- Lower-leg frame of a walking robot, from knee to ankle. Datum: knee axis, leg straight; x is sideways.
- Knee: a 16 mm pin, between bush flanges at x −24 and +14.
- Drive link, 10 mm thick, its inner face at x 26.5: a 14 mm pin 36 mm from the knee axis, forward and 62.5° above level. Up to 13.5 kN.
- Both pins must be locked against turning.
- Two ankle drives, 72 mm across and 55 mm long, centred 3 mm behind the datum. One is 116 mm down with its output at x +30, the other 192 mm down with its output at x −30. Rear: 48 mm pilot, six M3 on a 64 mm circle. A cable joins them.
- Ankle: 361 mm down, a 15 mm pin in flanged bushes of 17 mm outside; the cross between them is 25.8 mm wide.
- Two push rods, 30 to 33 mm behind the datum, up to 3.3 kN each; body weight 600 N.
- Rear cover: M3 screws from behind, 154 and 295 mm down, against faces 43.5 and 11 mm behind the datum.
- Room: x ±35. Sixty a year.

One piece of 7075-T6 keeps knee, drives and ankle in line without joints. It is milled from front, back and both sides, so every pocket opens along one of those directions.

The drives face opposite ways, so each gets its own 73 mm pocket, closed by a 7 mm plate that carries its pilot. At 76 mm spacing a 3 mm web is left between the pockets, with 4 mm walls in front and behind.

The link runs outside the knee, so its pin is overhung. I give the pin a 34 mm bore, which holds the edge pressure at 13.5 kN to about 140 MPa. An M4 screw from the front crosses each pin and locks it.

Below the drives the frame narrows to a 26 × 22 mm stem. The push rods run beside it, so ankle torque reaches it mostly as thrust: (6,600 + 600)/572 = 13 MPa. It ends in two 8 mm prongs for the ankle bushes, with 7,200/(4 × 4.5 × 8) = 50 MPa beside their bores.

CAD program (FreeCAD, mm):

```python
"""Shank frame. Knee hub and lever, a pocket from each side for the ankle modules, and the ankle fork."""

import math
import FreeCAD as App
import Part
from FreeCAD import Vector

SHANK = 361
LEAD_IN = 0.3
CLEAR = {2: 2.4, 2.5: 2.9, 3: 3.4, 4: 4.5, 5: 5.5, 6: 6.6}  # ISO 273 medium
SINK = {2: 4.4, 2.5: 5, 3: 6, 4: 8, 5: 10}  # counterbores
PITCH = {2: 0.4, 2.5: 0.45, 3: 0.5, 4: 0.7, 5: 0.8, 6: 1}


class STOUT:
    od, head_t, bearing, disc_t, plate_t = 72, 4.5, (30, 55, 10), 1.5, 7
    rim_d, cup_len, stator, end_turns = 48, 14, (41, 58, 8), 4
    rear_screws = (3, 12, 6, 64)
    bearing_top = head_t + 2
    bearing_low = bearing_top + bearing[2]
    cup_top = bearing_low + disc_t
    gear_low = cup_top + cup_len
    stack_top = gear_low + 2 + end_turns
    stack_low = stack_top + stator[2]
    cap_top = stack_low + end_turns + 1
    case_low = cap_top + 1
    rear = case_low + 3
    rear_floor = plate_t - rear_screws[0] - 0.2


LARGE_PLATE_T = 8
COVER_SCREW, FRAME_R = (3, 10), 7  # FRAME_R: inside corners, for a half-inch cutter
KNEE_DRIVE_X = 18
KNEE_CRANK = 36
KNEE_LEAD = 62.5
KNEE_BUSH = (16, 18, 12, 24)
LINK_BUSH = (14, 16, 10)
LINK_EYE = 12
LINK_PLAY = 0.5
FORK_X = (-36, 26)
PRONG = 11
KNEE_HUB, KNEE_NECK, KNEE_LEVER_X, SHANK_HALF = 15.5, 48, -8, 26
KNEE_LOCK = (4, 16, 3)
CALF_Z = (116, 192)
CALF_Y = 3
CALF_FACE = 30
CALF_R = 40.5
CALF_WAY = (-25, 7)
STEM = (13, 11)
ANKLE_FORK = (14, 22)
ANKLE_BOSS = 13
ANKLE_CROTCH = 27
PITCH_BUSH = (15, 17, 9, 23)
BOSS_FLOOR = 3
POSTS = [(0, -sum(CALF_Z) / 2, CALF_R + CALF_Y), (0, -295, STEM[1])]


def outline(corners, axis, at):
    """A face through corners (x, z) or (y, z), each with a radius or none, at that place on the axis."""
    points = [Vector(at, c[0], c[1]) if axis == "x" else Vector(c[0], at, c[1]) for c in corners]
    runs = []
    for k, (point, corner) in enumerate(zip(points, corners)):
        back = (points[k - 1] - point).normalize()
        on = (points[(k + 1) % len(points)] - point).normalize()
        half = back.getAngle(on) / 2
        radius = corner[2] if len(corner) > 2 and half < 1.57 else 0
        if radius:
            run = radius / math.tan(half)
            middle = (back + on).normalize() * (radius / math.sin(half) - radius)
            runs.append((point + back * run, point + middle, point + on * run))
        else:
            runs.append((point,))
    edges = []
    for this, following in zip(runs, runs[1:] + runs[:1]):
        if len(this) == 3:
            edges.append(Part.Arc(*this).toShape())
        if (following[0] - this[-1]).Length > 1e-6:
            edges.append(Part.LineSegment(this[-1], following[0]).toShape())
    return Part.Face(Part.Wire(edges))


def both_sides(half):
    """The corners of a symmetric outline, from those of its +x half."""
    return [*half, *((-x, *rest) for x, *rest in reversed(half) if x)]


def prism(corners, axis, start, end):
    """A flat shape drawn in (x, z) or (y, z), from start to end along the third axis."""
    return outline(corners, axis, start).extrude((X if axis == "x" else Y) * (end - start))


def rod(d, start, end):
    way = end - start
    return Part.makeCylinder(d / 2, way.Length, start, way)


def eye(centre, radius, left, right):
    """The two corners of a round eye whose flanks run down to the points left and right."""
    corners = []
    for point, turn in ((right, 1), (left, -1)):
        ray = Vector(centre[0] - point[0], centre[1] - point[1], 0)
        flank = App.Rotation(Z, -turn * math.degrees(math.asin(radius / ray.Length))).multVec(ray)
        corners.append((point[0] + flank.x * (centre[1] + radius - point[1]) / flank.y, centre[1] + radius, radius))
    return corners


def turned(corners, angle):
    """Corners turned about the origin."""
    c, s = math.cos(math.radians(angle)), math.sin(math.radians(angle))
    return [(x * c - y * s, x * s + y * c, *rest) for x, y, *rest in corners]


def circle_of(screws):
    """The places of a ring of screws (thread, length, count, bolt circle)."""
    return [App.Placement(Vector(), App.Rotation(Z, 360 * k / screws[2])) * App.Placement(Vector(screws[3] / 2, 0, 0), App.Rotation())
            for k in range(screws[2])]


def drill(places, d, depth, above=0):
    """Holes down the z axes of the places."""
    return [rod(d, Vector(0, 0, above), Vector(0, 0, -depth)).transformed(place.toMatrix()) for place in places]


def tap(places, d, reach):
    """Blind threads for screws that reach so far in: tapped two pitches further, and drilled two more."""
    full, core = reach + 2 * PITCH[d], d - PITCH[d]
    deep = full + 2 * PITCH[d]
    tip = Part.makeCone(core / 2, 0, 0.3 * core, Vector(0, 0, -deep), -Z)
    return drill(places, d, full) + drill(places, core, deep) + [tip.transformed(place.toMatrix()) for place in places]


def lead_in(places, d):
    """Chamfers the mouths of holes that run down the z axes of the places."""
    mouth = Part.makeCone(d / 2 + LEAD_IN, d / 2 - LEAD_IN, 2 * LEAD_IN, Vector(), -Z)
    return [mouth.transformed(place.toMatrix()) for place in places]


def ream(places, d, depth):
    """Holes for a dowel, bush or pilot that goes in from above."""
    return drill(places, d, depth) + lead_in(places, d)


def down(depth):
    return App.Placement(Vector(0, 0, -depth), App.Rotation())


def facing(point, way):
    """A place at that point whose z axis points that way."""
    return App.Placement(Vector(*point), App.Rotation(Z, way))


FAR = 200
X = Vector(1, 0, 0)
Y = Vector(0, 1, 0)
Z = Vector(0, 0, 1)


def rear_holes(m, place, depth):
    """Pilot bore and screw holes in a plate behind the module at that place."""
    screws = [place * down(m.rear) * p for p in circle_of(m.rear_screws)]
    return (ream([place * down(m.rear)], m.rim_d, depth)
            + drill(screws, CLEAR[m.rear_screws[0]], m.plate_t)
            + drill([p * down(m.rear_floor) for p in screws], SINK[m.rear_screws[0]], depth - m.rear_floor))


def cover_holes():
    """The threads for a cover's screws."""
    return tap([facing((x, y, z), Y) for x, z, y in POSTS], COVER_SCREW[0], COVER_SCREW[1] - BOSS_FLOOR)


LINK_X = KNEE_DRIVE_X + LARGE_PLATE_T + LINK_PLAY
HUB_X = (FORK_X[0] + PRONG + 1.1, FORK_X[1] - PRONG - 1.1)  # between the bushes' flanges
KNEE_STUD = (-KNEE_CRANK * math.cos(math.radians(KNEE_LEAD)), KNEE_CRANK * math.sin(math.radians(KNEE_LEAD)))
KNEE_PINS = {"Knee pin": (KNEE_BUSH[0], (0, 0), sum(HUB_X) / 2),
             "Lever pin": (LINK_BUSH[0], KNEE_STUD, (KNEE_LEVER_X + HUB_X[1]) / 2)}


def lock_place(d, at, lock):
    return facing((lock, at[0] - d / 2 - KNEE_LOCK[2], at[1]), -Y)


CALF_MODULES = [App.Placement(Vector(s * CALF_FACE, CALF_Y, -z), App.Rotation(Y, s * 90)) for s, z in zip((1, -1), CALF_Z)]  # their y points back

(left, right), (wide, deep), (upper, lower), low, lean = HUB_X, STEM, CALF_Z, -SHANK - ANKLE_BOSS, 90 - KNEE_LEAD
ankle = [(ANKLE_BOSS, low, ANKLE_BOSS), (ANKLE_BOSS, 12 - SHANK, 20), (deep, 30 - SHANK, 20), (deep, -lower - 76, 30)]
rear, fore = ([(CALF_R + s * CALF_Y, -lower - 23, CALF_R), (CALF_R + s * CALF_Y, 11 - upper, CALF_R), (18, -56, 30)] for s in (1, -1))
hub = [(-KNEE_HUB, -2, 20), (KNEE_HUB, 3, KNEE_HUB)]
knee = [hub[1], *turned(eye((0, KNEE_CRANK), LINK_EYE, *turned(hub, -lean)), lean), hub[0]]
front = [(SHANK_HALF, -lower - CALF_R - 10, 15), (wide, -lower - 76, 15), (wide, ANKLE_CROTCH + 22 - SHANK, 10), (ANKLE_FORK[1], ANKLE_CROTCH + 6 - SHANK, 10), (ANKLE_FORK[1], low - 1),
         (ANKLE_FORK[0], low - 1), (ANKLE_FORK[0], ANKLE_CROTCH - SHANK, FRAME_R)]
top = [(-SHANK_HALF, -KNEE_NECK - 20, 20), (left, -KNEE_NECK, 20), (left, KNEE_HUB, 4), (KNEE_LEVER_X, KNEE_HUB + 6, 10), (KNEE_LEVER_X, 60), (right, 60), (right, -KNEE_NECK, 12),
       (SHANK_HALF, -KNEE_NECK - 20, 12)]

piece = prism([*ankle, *rear, *knee, *((-y, *rest) for y, *rest in reversed(ankle + fore))], "x", -FAR, FAR)
piece = piece.common(prism([*top, *both_sides(front)], "y", -FAR, FAR))
piece = piece.fuse(rod(2 * LINK_EYE - 0.5, Vector(right, *KNEE_STUD), Vector(LINK_X - LINK_PLAY, *KNEE_STUD)))
for place in CALF_MODULES:
    plate = rod(STOUT.od + 4, Vector(0, 0, -STOUT.rear), Vector(0, 0, -STOUT.rear - STOUT.plate_t))
    piece = piece.fuse(plate.transformed(place.toMatrix()))
piece = piece.removeSplitter()

holes = []
for place in CALF_MODULES:
    holes += drill([place], STOUT.od + 1, STOUT.rear)
    holes += rear_holes(STOUT, place, STOUT.plate_t)
holes += drill([facing((SHANK_HALF, CALF_WAY[0], -sum(CALF_Z) / 2), X)], CALF_WAY[1], 2 * SHANK_HALF)
holes += ream([facing((left, 0, 0), -X)], KNEE_BUSH[0], right - left)
holes += ream([facing((LINK_X - LINK_PLAY, *KNEE_STUD), X)], LINK_BUSH[0], LINK_X - KNEE_LEVER_X)
for pin in KNEE_PINS.values():
    holes += drill([lock_place(*pin)], CLEAR[KNEE_LOCK[0]], KNEE_LOCK[2] + 2)
    holes += drill([lock_place(*pin)], SINK[KNEE_LOCK[0]], 0, 20)
holes += drill([facing((ANKLE_FORK[1], 0, -SHANK), X)], PITCH_BUSH[1], 2 * ANKLE_FORK[1])
holes += cover_holes()
for hole in holes:
    piece = piece.cut(hole)

result = piece.removeSplitter()
Part.show(result)
```
